A 3.1 g camera in a small quadcopter floats on four rubber balls. Your part joins the two, and the camera must go in by hand, without tools or glue, and never rattle, even when the plastic has taken up moisture.

Datum is your front face, on the lens axis; z runs back. The camera body is 13.4 wide and 12.4 high, with its front shoulder at z = 0.9 and its back at z = 5.95. Ahead of the shoulder are a 9 mm barrel and a 10 x 12.2 mm hood with 2.8 mm corners, which enter from behind.

The balls sit at x = ±4.6, y = ±8.9, in front of you. Each ends in a hollow neck, 3.0 mm outside and 2.0 inside, 0.9 mm long, then a 3.7 mm brim behind you. The neck can be folded flat and slipped in from the side.

A 2 m fall puts about 12 N on the camera. Make 50,000 a year.

Snap hooks and thin walls call for nylon, injection moulded.

A 0.9 mm plate carries the balls in four ears. Each ear has a 2.8 mm hole, 0.2 under the neck, and a 1.9 mm slot that widens outward. A folded neck is about 1 mm thick and slips through.

The hood passes through a 10.6 x 12.36 mm opening, and the camera's shoulder then seats on the plate beside it. A sleeve 2.8 mm deep surrounds the body. Four ramped ribs in it, 0.3 mm tight across the height, spring the walls open and take up play if the nylon swells.

Two hooks 3.6 mm wide catch behind the camera with 0.4 mm barbs, 0.1 mm clear of its back. Snapping in strains them by 1.5 x 0.8 x 0.4 / 5.15² = 1.8 %, which nylon takes. The plate is open in front of each barb, so the mould reaches the barbs' undersides without a slide.

CAD program (FreeCAD, mm):

```python
"""Camera bracket."""

import math
import FreeCAD as App
import Part
from FreeCAD import Vector

DRAFT = 0.6
RUBBER_GRIP = 0.2  # the balls' necks over their holes
CAMERA_W, CAMERA_H, CAMERA_L, LENS_AHEAD = 13.4, 12.4, 16.5, 7.3
HOOD_W = 10
HOOD_R = 2.8
PLATE_T, BALL_AT, EAR_WALL = 0.9, (4.6, 8.9), 0.9
BELLY_L = 2.8
BALL_WALL = 0.5
BALL_BORE = 2
EAR_HOLE = BALL_BORE + 2 * BALL_WALL - RUBBER_GRIP
EAR_SLOT = 1.9
SLEEVE_L, SLEEVE_WALL, CAMERA_GRIP = 2.8, 0.8, 0.04
SLEEVE_RIB_W, SLEEVE_RIB_GRIP, SLEEVE_RIB_RAMP = 0.8, 0.3, 1  # four ribs spring the sleeve open, and keep the camera from rattling when the nylon has swollen
HOOK_W, HOOK_SLIT, BARB = 3.6, 1, 0.4  # two hooks catch behind the camera
BRACKET_AT = PLATE_T / 2 + BELLY_L
HOOK_AT = CAMERA_L - LENS_AHEAD - BRACKET_AT + 0.1
HOOK_INSIDE = [(CAMERA_W / 2 + 0.03, 0), (CAMERA_W / 2 - 0.03, HOOK_AT)]  # (x, z)


def both_sides(half):
    """A closed outline from the points of its right half, bottom to top."""
    return [*half, *[(-x, y) for x, y in reversed(half)]]


def prism(points, along):
    """A straight-sided outline, extruded."""
    return Part.Face(Part.makePolygon([*points, points[0]])).extrude(along)


def rounded_box(width, height, radius, length, z=0):
    """A box centred on the z axis, with its upright edges rounded."""
    box = Part.makeBox(width, height, length, Vector(-width / 2, -height / 2, z))
    return box.makeFillet(radius, [e for e in box.Edges if e.BoundBox.ZLength > length / 2])


def ball_places():
    return [(x, y) for x in (-BALL_AT[0], BALL_AT[0]) for y in (-BALL_AT[1], BALL_AT[1])]


def eared_frame(width, height, hole):
    """A plate round the camera with an ear and a hole for each of the four balls."""
    r, y = hole / 2 + EAR_WALL, BALL_AT[1]
    ears = []
    for x in (-BALL_AT[0], BALL_AT[0]):
        outline = Part.Wire([
            Part.LineSegment(Vector(x + r, -y, 0), Vector(x + r, y, 0)).toShape(),
            Part.Arc(Vector(x + r, y, 0), Vector(x, y + r, 0), Vector(x - r, y, 0)).toShape(),
            Part.LineSegment(Vector(x - r, y, 0), Vector(x - r, -y, 0)).toShape(),
            Part.Arc(Vector(x - r, -y, 0), Vector(x, -y - r, 0), Vector(x + r, -y, 0)).toShape(),
        ])
        ears.append(Part.Face(outline).extrude(Vector(0, 0, PLATE_T)))
    plate = rounded_box(width, height, 1.6, PLATE_T).multiFuse(ears).removeSplitter()
    for bx, by in ball_places():
        plate = plate.cut(Part.makeCylinder(hole / 2, PLATE_T, Vector(bx, by, 0)))
    return plate


def camera_hook():
    tip, back, top = CAMERA_W / 2 - BARB, CAMERA_W / 2 + SLEEVE_WALL, HOOK_AT + 1.3
    profile = [*HOOK_INSIDE, (tip, HOOK_AT), (tip, HOOK_AT + 0.3), (tip + 0.55, top), (back - 0.08, top), (back, PLATE_T), (back, 0)]
    hook = prism([Vector(x, -HOOK_W, z) for x, z in profile], Vector(0, 2 * HOOK_W, 0))
    drafted = both_sides([(HOOK_W / 2, 0), (HOOK_W / 2 - top * math.tan(math.radians(DRAFT)), top)])
    return hook.common(prism([Vector(0, y, z) for y, z in drafted], Vector(2 * back, 0, 0)))


def make_camera_bracket():
    width, height = CAMERA_W + 2 * SLEEVE_WALL, CAMERA_H + 2 * SLEEVE_WALL
    bracket = eared_frame(width, height, EAR_HOLE)
    outline = both_sides([(EAR_SLOT / 2, 0), (EAR_SLOT / 2, EAR_HOLE / 2), (EAR_SLOT / 2 + 2 * 0.6, EAR_HOLE / 2 + 2 * EAR_WALL)])
    for turn in (0, 180):  # a slot that widens outward opens each ear
        for x in (-BALL_AT[0], BALL_AT[0]):
            slot = prism([Vector(x + px, BALL_AT[1] + py, 0) for px, py in outline], Vector(0, 0, PLATE_T))
            slot.rotate(Vector(0, 0, 0), Vector(0, 0, 1), turn)
            bracket = bracket.cut(slot)

    sleeve = rounded_box(width, height, 1.6, SLEEVE_L, PLATE_T)
    sleeve = sleeve.cut(rounded_box(CAMERA_W - CAMERA_GRIP, CAMERA_H - CAMERA_GRIP, 0.8, SLEEVE_L, PLATE_T))
    mouth_edges = [
        e for e in sleeve.Edges
        if e.BoundBox.ZMin > PLATE_T + SLEEVE_L - 0.01
        and abs(e.CenterOfMass.x) < CAMERA_W / 2
        and abs(e.CenterOfMass.y) < CAMERA_H / 2
    ]
    sleeve = sleeve.makeChamfer(0.2, mouth_edges)

    # a rib under each ear, which ramps up from the mouth
    crest, wall, mouth = (CAMERA_H - SLEEVE_RIB_GRIP) / 2, CAMERA_H / 2, PLATE_T + SLEEVE_L - 0.2
    profile = [(wall, PLATE_T), (wall, mouth), (crest, mouth - SLEEVE_RIB_RAMP), (crest, PLATE_T)]
    ribs = []
    for x in (-BALL_AT[0], BALL_AT[0]):
        for side in (-1, 1):
            points = [Vector(x - SLEEVE_RIB_W / 2, side * y, z) for y, z in profile]
            ribs.append(prism(points, Vector(SLEEVE_RIB_W, 0, 0)))
    bracket = bracket.fuse(sleeve).multiFuse(ribs).removeSplitter()

    # the lens passes, and the camera's shoulder seats round it
    slit_w = HOOK_W + 2 * HOOK_SLIT
    bracket = bracket.cut(rounded_box(HOOD_W + 0.6, CAMERA_H - CAMERA_GRIP, HOOD_R - 0.6, PLATE_T))
    bracket = bracket.cut(Part.makeBox(2 * HOOK_INSIDE[0][0], slit_w, PLATE_T, Vector(-HOOK_INSIDE[0][0], -slit_w / 2, 0)))
    bracket = bracket.cut(Part.makeBox(2 * width, slit_w, SLEEVE_L, Vector(-width, -slit_w / 2, PLATE_T)))

    hook = camera_hook()
    return bracket.multiFuse([hook, hook.mirror(Vector(0, 0, 0), Vector(1, 0, 0))]).removeSplitter()


result = make_camera_bracket()
Part.show(result)
```
